A pivot is needed between a potato ricer's lever and the link that drives its plunger. Distances are from the lever's centre plane, along the pivot's axis.

- Lever: two walls of 1.52 mm sheet, their outer faces at 10.5 mm either side.
- Link: two cheeks of 1.52 mm sheet between those walls, their outer faces at 6.5 mm either side. It can shift 2.5 mm sideways.
- The holes in both will be made to suit the pivot.
- The link pushes up with 920 N, shared by its cheeks, and the lever's walls hold the pivot down.
- The link swings through about 61 degrees and must turn freely for 5,000 squeezes.
- The pivot must never come out in use, and needs no removal for washing. Hands touch its ends.
- Yearly need: 100,000, for food contact and dishwashers.

Bending decides the diameter. With the link pushed to one side, the worst moment is about 2.2 N m. In 5 mm wire that gives 180 MPa; in 4 mm it would be about 350, which is where drawn 304 wire yields.

It never has to come out, so a thread would only add cost and a way to work loose. I cold head it from wire instead. The head is 7 mm across and 2.4 mm high, with a 1.2 mm rounded edge for the hand and a 0.2 mm radius underneath.

The other end has a shallow bore that leaves a 0.6 mm wall. At assembly this wall is rolled outward to a smooth 7 mm bead. The grip is 21.4 mm long over the 21 mm lever, so the bead holds the pin without clamping the walls, and it stays free to turn.

CAD program (FreeCAD, mm):

```python
"""Plunger pin, upright along Z. Z = 0 is the underside of its head; the lever's centre plane is at Z = -10.7, midway along the grip."""

import math

import FreeCAD as App
import Part
from FreeCAD import Vector

LEVER_W = 21
HEAD_D = 7
HEAD_H = 2.4
HEAD_EDGE = 1.2
PLUNGER_PIN_D = 5
END_PLAY = 0.4
PIN_FILLET = 0.2
TAIL_LIP, TAIL_WALL, TAIL_DEPTH = 1, 0.6, 0.8  # hollow tail, rolled over
d = PLUNGER_PIN_D
grip = LEVER_W

r, bore, end = d / 2, d / 2 - TAIL_WALL, -grip - END_PLAY
lip_r = (r + TAIL_LIP - bore) / 2
c45 = math.cos(math.radians(45))

axis_bottom = Vector(0, 0, end + TAIL_DEPTH)
axis_top = Vector(0, 0, HEAD_H)
edge_top = Vector(HEAD_D / 2 - HEAD_EDGE, 0, HEAD_H)
edge_mid = Vector(HEAD_D / 2 - HEAD_EDGE * (1 - c45), 0, HEAD_H - HEAD_EDGE * (1 - c45))
edge_side = Vector(HEAD_D / 2, 0, HEAD_H - HEAD_EDGE)
head_under = Vector(HEAD_D / 2, 0, 0)
fillet_head = Vector(r + PIN_FILLET, 0, 0)
fillet_mid = Vector(r + PIN_FILLET * (1 - c45), 0, -PIN_FILLET * (1 - c45))
fillet_pin = Vector(r, 0, -PIN_FILLET)
pin_end = Vector(r, 0, end)
lip_outer = Vector(r + TAIL_LIP, 0, end)
lip_mid = Vector(bore + lip_r, 0, end - lip_r)
lip_inner = Vector(bore, 0, end)
bore_top = Vector(bore, 0, end + TAIL_DEPTH)

profile = Part.Wire([
    Part.LineSegment(axis_bottom, axis_top).toShape(),
    Part.LineSegment(axis_top, edge_top).toShape(),
    Part.Arc(edge_top, edge_mid, edge_side).toShape(),
    Part.LineSegment(edge_side, head_under).toShape(),
    Part.LineSegment(head_under, fillet_head).toShape(),
    Part.Arc(fillet_head, fillet_mid, fillet_pin).toShape(),
    Part.LineSegment(fillet_pin, pin_end).toShape(),
    Part.LineSegment(pin_end, lip_outer).toShape(),
    Part.Arc(lip_outer, lip_mid, lip_inner).toShape(),
    Part.LineSegment(lip_inner, bore_top).toShape(),
    Part.LineSegment(bore_top, axis_bottom).toShape(),
])
pin = Part.Face(profile).revolve(Vector(0, 0, 0), Vector(0, 0, 1), 360)

result = pin
Part.show(result)
```
